- Removable service cover in front of a vacuum pump and mains wiring. Oil and filters are changed through it.
- The opening is 839 mm wide and 905 mm high above a sill. The panel closes flush. A header and a mullion lie 18 mm behind the front face; the header's lower edge is 867 mm above the sill.
- It stands on two 6 mm pins with shoulders 2 mm high, ±300 mm from the opening's middle and 11 mm behind the front face. It tips out and lifts off.
- It takes two tool-operated latches for 22 mm holes, whose 35 mm cams grip behind the header, and two recessed pulls, cut-outs 86 × 29 mm.
- It also takes an M6 earth stud, a warning plate with 3 mm rivets at 78 × 39 mm, and a switch magnet glued inside.
- One person lifts at most 15 kg.
- 25 a year.

The cover must be stiff over 0.75 m², yet light enough for one person.

I fold it from 1.5 mm DC01 as a pan, 835 × 900 mm with flanges 18 mm deep. The flanges stiffen the edges and rest on the frame behind, which sets the face flush. The panel weighs about 9.4 kg. It is laser cut, folded and powder coated; the corners stay open, so nothing is welded.

There are gaps of 2 mm at the sides and below, and 3 mm above. Two 7 mm holes in the lower flange drop over the pins, so only the top needs latches.

The latches sit 850 mm above the lower edge, 15 mm below the header. Their bodies clear it by 4 mm, and the cams overlap it by 20 mm. The pulls are ±264 mm from the middle, for two hands.

Paint insulates the panel from the frame, so the lower flange has a hole for the earth stud.

CAD program (build123d, mm):

```python
"""Right front panel. The outer face is z = 0 and y points up; the origin is the middle of the lower edge, 2 mm above the sill."""

from build123d import *

SHEET = 1.5
BEND_R = 1.5
RELIEF = 0.3
PAN = 18
FRONT_W, FRONT_H = 835, 900
FRONT_PULL, FRONT_LATCH, WARNING_UP = (264, 806), (156, 850), 767
PIN_IN = 11
FRONT_PIN = 300
PULL_CUT = (86, 29)
LATCH_D = 22
WARNING_RIVETS = (78, 39)
PANEL_STUDS = (240, -180, 150)
RIGHT = (1, 0, 0)
BACK = (0, 1, 0)
UP = (0, 0, 1)
CUT = Mode.SUBTRACT


def at(origin, z=UP, x=None):
    """The place whose z axis points along z."""
    return Plane(origin, x_dir=x or (BACK if abs(z[0]) == 1 else RIGHT if z[0] == 0 else UP), z_dir=z).location


def corners(wide, high, x=0, y=0):
    return [(x + i * wide / 2, y + j * high / 2) for i in (-1, 1) for j in (-1, 1)]


def pair(x, y=0):
    return [(-x, y), (x, y)]


def rods(d, starts, way, length, mode=Mode.ADD):
    if starts:
        with Locations([at(start, way) for start in starts]):
            Cylinder(d / 2, length, align=(Align.CENTER, Align.CENTER, Align.MIN), mode=mode)


def drill(d, starts, way, depth):
    rods(d, starts, way, depth, CUT)


def disc(d, z0, z1, centres=((0, 0),), mode=Mode.ADD):
    rods(d, [(x, y, z0) for x, y in centres], UP, z1 - z0, mode)


def holes(d, z0, z1, centres=((0, 0),)):
    disc(d, z0, z1, centres, CUT)


def slab(wide, high, radius, z0, z1, centres=((0, 0),), mode=Mode.ADD):
    with BuildSketch(Plane.XY.offset(z0)) as plan:
        with Locations(*centres):
            if 2 * radius >= min(wide, high):
                SlotOverall(max(wide, high), min(wide, high), rotation=90 * (high > wide))
            else:
                RectangleRounded(wide, high, radius)
    extrude(plan.sketch, z1 - z0, dir=UP, mode=mode)


def outline(points, plane=Plane.XY):
    """A face through points (u, v), or (u, v, radius) where the corner is rounded."""
    with BuildSketch(plane) as face:
        Polygon(*[p[:2] for p in points], align=None)
        for p in points:
            if len(p) > 2:
                fillet(face.vertices().sort_by_distance((*p[:2], 0))[0], p[2])
    return face.sketch


def prism(points, start, end, plane=Plane.XY, mode=Mode.ADD):
    extrude(outline(points, plane.offset(start)), end - start, dir=plane.z_dir, mode=mode)


def rectangle(x0, x1, y0, y1):
    return [(x0, y0), (x1, y0), (x1, y1), (x0, y1)]


def pan(edge, depths, way=-1):
    """A sheet with its outer face on z = 0 and a flange folded along each side of the anticlockwise edge; open corners."""
    bend, points = BEND_R + SHEET, [Vector(p) for p in edge]
    ways = [(b - a).normalized() for a, b in zip(points, points[1:] + points[:1])]
    inner = [p + Vector(UP).cross(ways[k - 1] + ways[k]) * (bend / (1 + ways[k - 1].dot(ways[k]))) for k, p in enumerate(points)]
    prism([(p.X, p.Y) for p in inner], *sorted((0, way * SHEET)))
    for a, b, along, depth in zip(inner, inner[1:] + inner[:1], ways, depths):
        out = along.cross(Vector(UP))
        with BuildSketch(Plane(a + along * RELIEF, x_dir=out, z_dir=out.cross(Vector(0, 0, way)))) as section:
            with BuildLine():
                RadiusArc((0, 0), (bend, bend), -bend)
                Polyline((bend, bend), (bend, depth), (BEND_R, depth), (BEND_R, bend))
                RadiusArc((BEND_R, bend), (0, SHEET), BEND_R)
                Line((0, SHEET), (0, 0))
            make_face()
        extrude(section.sketch, (b - a).length - 2 * RELIEF, dir=along)


def service_panel(wide, high, pin, pulls, latches):
    pan(rectangle(-wide / 2, wide / 2, 0, high), [PAN] * 4)
    drill(7, [(x, 0, -PIN_IN) for x in (-pin, pin)], BACK, SHEET)
    slab(*PULL_CUT, 1, -SHEET, 0, pulls, CUT)
    holes(LATCH_D + 0.5, -SHEET, 0, latches)


def earth_stud_hole(x):
    drill(6, [(x, 0, -PIN_IN)], BACK, SHEET)


def front_panel(stud):
    service_panel(FRONT_W, FRONT_H, FRONT_PIN, pair(*FRONT_PULL), pair(*FRONT_LATCH))
    earth_stud_hole(stud)
    holes(3.1, -SHEET, 0, corners(*WARNING_RIVETS, 0, WARNING_UP))


with BuildPart() as panel:
    front_panel(PANEL_STUDS[1])

result = panel.part
```
